This part joins a router's cross carriage to its vertical slide. Zero is the carriage's front face, at its centre; sizes are in mm.

- Carriage: M8 threads at x ±41, z ±28; 6 mm dowels at x ±41, z 0.
- Two 15 mm wide rails, seats 22 in front, at x ±62; M4 at 60 pitch, z -66 to 114.
- Ball screw 28 in front. Its nut housing is 52 wide and reaches back to 9.
- Motor mount on top, at z 148: M6 at x ±46, 12 in front; dowels at x ±36, 8 in front, in holes reamed together with the mount's.
- Bearing foot: M5 from the front, x ±35, z -92.5.
- Chain bracket behind: M5 at x ±38, z 129.
- Hood sides, 173 apart: M4, 12 in front, z -55 and 110.

The cutter takes 200 N up to 260 below zero. Rails must stay parallel. 150 a year.

Parallel rails come first, so both seats are milled in one set-up. Each is a groove 2 mm deep and 0.1 mm wider than the rail, in 6061 plate 24 mm thick. That play could set a rail askew, so each rail is pressed against one wall of its groove while its screws are tightened.

A channel 54 mm wide runs down the middle and leaves a 5 mm floor. The nut housing travels in it with 1 mm at each side and 4 mm behind. This lets the screw sit close to the rails and keeps the cutter's overhang short.

The carriage bolts fit between channel and grooves, with heads sunk 11 mm. The cutting moment, 200 x 260 = 52 N m, puts about 460 N on each bolt of a pair 56 mm apart, light for M8. One dowel enters a round hole and the other a 6 x 8 mm slot, so an error in their spacing can't jam them.

The plate is 173 mm wide to meet the hood, and 248 mm high to hold the mount and the foot.

CAD program (CadQuery, mm):

```python
"""Z base. The carriage's front face is at y = -2, and +y points back."""

import math
import cadquery as cq

PITCH = {4: 0.7, 5: 0.8, 6: 1}
CLEARANCE = {8: 9}
COUNTERBORE = {8: 15}
DOWEL_D, DOWEL_L = 6, 20  # ISO 2338 m6 in H7
DOWEL_SLOT = 8  # H7 across and this long, for the second dowel of a blind pair
LEAD_IN = 0.5
DRILL_POINT = 118
GUIDE_W, GUIDE_PITCH, GUIDE_SCREW = 15, 60, 4
SADDLE_FRONT = -2
SADDLE_BOLT_X, SADDLE_BOLT_Z = 41, 28
Z_BASE_W, Z_BASE_T = 173, 24
Z_BASE_BOTTOM, Z_BASE_TOP = -100, 148
CHANNEL_W, CHANNEL_FLOOR = 54, 5
GROOVE, SINK = 2, 11
Z_BASE_FRONT = SADDLE_FRONT - Z_BASE_T
Z_RAIL_SEAT = Z_BASE_FRONT + GROOVE
Z_RAIL_X = 62
Z_RAIL_HOLES = 4
Z_RAIL_Z = 24
Z_SCREW_Y = -30
Z_MOUNT_BOLT_X, Z_MOUNT_BOLT_Y, Z_MOUNT_DOWEL_X = 46, 16, 36
Z_FOOT_T, Z_FOOT_BOLT_X = 15, 35
BRACKET_SCREW_X, BRACKET_SCREW_Z = 38, 129
HOOD_SCREW_Y, HOOD_SCREW_ZS = -14, (-55, 110)


def bore(places, *profile):
    """Round cutters through (diameter, depth) corners, down from each place."""
    corners = [(0, 0)] + [(d / 2, -depth) for d, depth in profile]
    cutter = cq.Workplane("XZ").polyline(corners).close().revolve(360, (0, 0), (0, 1)).val()
    return places.eachpoint(lambda loc: cutter.moved(loc), True)


def drill_tip(d):
    return d / 2 / math.tan(math.radians(DRILL_POINT / 2))


def blind_tapped(places, size, depth):
    core, floor = size - PITCH[size], depth + 3 * PITCH[size]
    return bore(places, (size, 0), (size, depth), (core, depth), (core, floor), (0, floor + drill_tip(core)))


def blind_dowel_holes(places, depth):
    core = DOWEL_D - 0.2
    return bore(
        places,
        (DOWEL_D + 2 * LEAD_IN, 0),
        (DOWEL_D, LEAD_IN),
        (DOWEL_D, depth),
        (core, depth),
        (core, depth + 0.5),
        (0, depth + 0.5 + drill_tip(core)),
    )


def dowel_slot(mouth, depth):
    """A blind slot with a lead-in, along the x of the plane at its mouth."""
    lead_in = (
        cq.Workplane(mouth)
        .slot2D(DOWEL_SLOT + 2 * LEAD_IN, DOWEL_D + 2 * LEAD_IN)
        .extrude(LEAD_IN, taper=45)
    )
    return cq.Workplane(mouth).slot2D(DOWEL_SLOT, DOWEL_D).extrude(depth).union(lead_in)


Z_GROOVE_W = GUIDE_W + 0.1
Z_BASE_DOWEL_DEPTH = DOWEL_L / 2 + 0.5

height = Z_BASE_TOP - Z_BASE_BOTTOM
corner = (0, Z_BASE_FRONT, Z_BASE_BOTTOM)
upright = (True, False, False)

# Local coordinates: front (x, z), back (z, x), top (x, y)
front = cq.Workplane("XZ", origin=(0, Z_BASE_FRONT, 0))
back = cq.Workplane("ZX", origin=(0, SADDLE_FRONT, 0))
top = cq.Workplane("XY", origin=(0, Z_SCREW_Y, Z_BASE_TOP))
rail_seats = cq.Workplane("XZ", origin=(0, Z_RAIL_SEAT, Z_RAIL_Z))

channel = cq.Workplane("XY", origin=corner).box(
    CHANNEL_W, Z_BASE_T - CHANNEL_FLOOR, height, centered=upright
)
grooves = (
    cq.Workplane("XY", origin=corner)
    .pushPoints([(-Z_RAIL_X, 0), (Z_RAIL_X, 0)])
    .box(Z_GROOVE_W, GROOVE, height, centered=upright)
)

base = (
    cq.Workplane("XY", origin=corner)
    .box(Z_BASE_W, Z_BASE_T, height, centered=upright)
    .cut(channel)
    .cut(grooves)
)

# Rails
base = base.cut(
    blind_tapped(rail_seats.rarray(2 * Z_RAIL_X, GUIDE_PITCH, 2, Z_RAIL_HOLES), GUIDE_SCREW, 12.5)
)

# Saddle
base = (
    base.copyWorkplane(front)
    .rarray(2 * SADDLE_BOLT_X, 2 * SADDLE_BOLT_Z, 2, 2)
    .cboreHole(CLEARANCE[8], COUNTERBORE[8], SINK)
)
base = base.cut(blind_dowel_holes(back.pushPoints([(0, -SADDLE_BOLT_X)]), Z_BASE_DOWEL_DEPTH))
base = base.cut(
    dowel_slot(cq.Plane.named("XZ", origin=(SADDLE_BOLT_X, SADDLE_FRONT, 0)), Z_BASE_DOWEL_DEPTH)
)

# Foot and bracket
foot_z = Z_BASE_BOTTOM + Z_FOOT_T / 2
base = base.cut(
    blind_tapped(front.pushPoints([(-Z_FOOT_BOLT_X, foot_z), (Z_FOOT_BOLT_X, foot_z)]), 5, 13)
)
base = base.cut(
    blind_tapped(
        back.pushPoints([(BRACKET_SCREW_Z, -BRACKET_SCREW_X), (BRACKET_SCREW_Z, BRACKET_SCREW_X)]), 5, 12
    )
)

# Motor mount
base = base.cut(
    blind_tapped(
        top.pushPoints([(-Z_MOUNT_BOLT_X, Z_MOUNT_BOLT_Y), (Z_MOUNT_BOLT_X, Z_MOUNT_BOLT_Y)]), 6, 12
    )
)
base = base.cut(
    blind_dowel_holes(
        top.pushPoints([(-Z_MOUNT_DOWEL_X, Z_MOUNT_BOLT_Y + 4), (Z_MOUNT_DOWEL_X, Z_MOUNT_BOLT_Y + 4)]), 8
    )
)

# Hood
right = cq.Workplane("YZ", origin=(Z_BASE_W / 2, 0, 0))
left = cq.Workplane("ZY", origin=(-Z_BASE_W / 2, 0, 0))
base = base.cut(blind_tapped(right.pushPoints([(HOOD_SCREW_Y, z) for z in HOOD_SCREW_ZS]), 4, 10))
base = base.cut(blind_tapped(left.pushPoints([(z, HOOD_SCREW_Y) for z in HOOD_SCREW_ZS]), 4, 10))

result = base
```
